On each side of a mining rover, a bearing for the arm's cross shaft has to be carried on the outer face of a 2 mm aluminium side plate. The bearing is 37 mm outside and 7 mm wide and takes up to 2.7 kN across the shaft, when the arm is driven against its end stop; a separate ring with a 33 mm neck, 2.5 mm long, centres the piece in the plate's 35.1 mm hole. Measured from the shaft's axis, the plate's flat ends 28 mm above, a switch inside the plate fills the space behind the axis out to 70 mm, and the arm begins 55 mm outside the plate; the surroundings are abrasive dust, and two are needed a year.

A 2 mm plate is too thin to seat a 7 mm bearing, so the cheek adds the depth. It is 6061 flat bar, 50 by 10 mm, sawn, drilled and then held down by its own screw holes while the nose is milled round and both seats are bored. Boring them in one set-up keeps bearing and centring ring in line.

- The bearing seat is 36.98 mm, 0.02 mm under the ring, for a light press. It is 7 mm deep and leaves a 3 mm lip to press against.
- The 33 mm throat through that lip takes the ring's neck from behind.
- The 50 mm height leaves 6.5 mm of wall round the bearing and stays 3 mm below the end of the plate's flat.
- Four M5 holes lie 82 and 102 mm behind the axis, so their nuts clear the switch inside.
- Black anodising protects the outside.

CAD program (build123d, mm):

```python
"""Shoulder cheek."""

from build123d import *

CLEAR = {3: 3.4, 4: 4.5, 5: 5.5, 6: 6.6, 8: 9, 10: 11}  # ISO 273 medium
BEARING = {6000: (10, 15.1, 26, 8), 6004: (20, 27, 42, 12), 6805: (25, 28.8, 37, 7)}  # bore, inner ring, outside, wide
PRESS = 0.02
BODY_Y = 190
RING_SEAT = BEARING[6805][2] - PRESS
CHEEK_H, CHEEK_T, CHEEK_TAIL, CHEEK_THROAT = 50, 10, 128, 33
CHEEK_BOLTS = [(x, z) for x in (-102, -82) for z in (-15, 15)]
CHEEK_SEAT_Y = BODY_Y + CHEEK_T - BEARING[6805][3]
Z = Vector(0, 0, 1)
UP = (Align.CENTER, Align.CENTER, Align.MIN)


def hole(at, along, d, depth, **finish):
    """A drilled hole; finish is tap and tap_depth, ream, countersink, or blind for the drill's point."""
    return dict(at=Vector(at), along=Vector(along), d=d, depth=depth, **finish)


def drill(holes):
    for h in holes:
        d = h.get("ream", h["d"])
        with Locations(Plane(h["at"], z_dir=h["along"])):
            with Locations((0, 0, -1)):
                Cylinder(d / 2, h["depth"] + 1, align=UP, mode=Mode.SUBTRACT)
                if "tap" in h:
                    Cylinder(h["tap"] / 2, h["tap_depth"] + 1, align=UP, mode=Mode.SUBTRACT)
            if "countersink" in h:
                Cone(h["countersink"] / 2, 0, h["countersink"] / 2, align=UP, mode=Mode.SUBTRACT)
            if h.get("blind"):
                with Locations((0, 0, h["depth"])):
                    Cone(d / 2, 0, 0.3 * d, align=UP, mode=Mode.SUBTRACT)


CHEEK_HOLES = [hole((*p, CHEEK_T), -Z, CLEAR[5], CHEEK_T) for p in CHEEK_BOLTS]

with BuildPart() as cheek:
    with BuildSketch():
        Circle(CHEEK_H / 2)
        Rectangle(CHEEK_TAIL, CHEEK_H, align=(Align.MAX, Align.CENTER))
        Circle(CHEEK_THROAT / 2, mode=Mode.SUBTRACT)
    extrude(amount=CHEEK_T)
    drill(CHEEK_HOLES)
    with Locations((0, 0, CHEEK_SEAT_Y - BODY_Y)):
        Cylinder(RING_SEAT / 2, CHEEK_T, align=UP, mode=Mode.SUBTRACT)
    chamfer(cheek.edges().filter_by(GeomType.CIRCLE).group_by(Axis.Z)[-1].filter_by(lambda e: abs(e.radius - RING_SEAT / 2) < 0.01), 0.3)

result = cheek.part
```
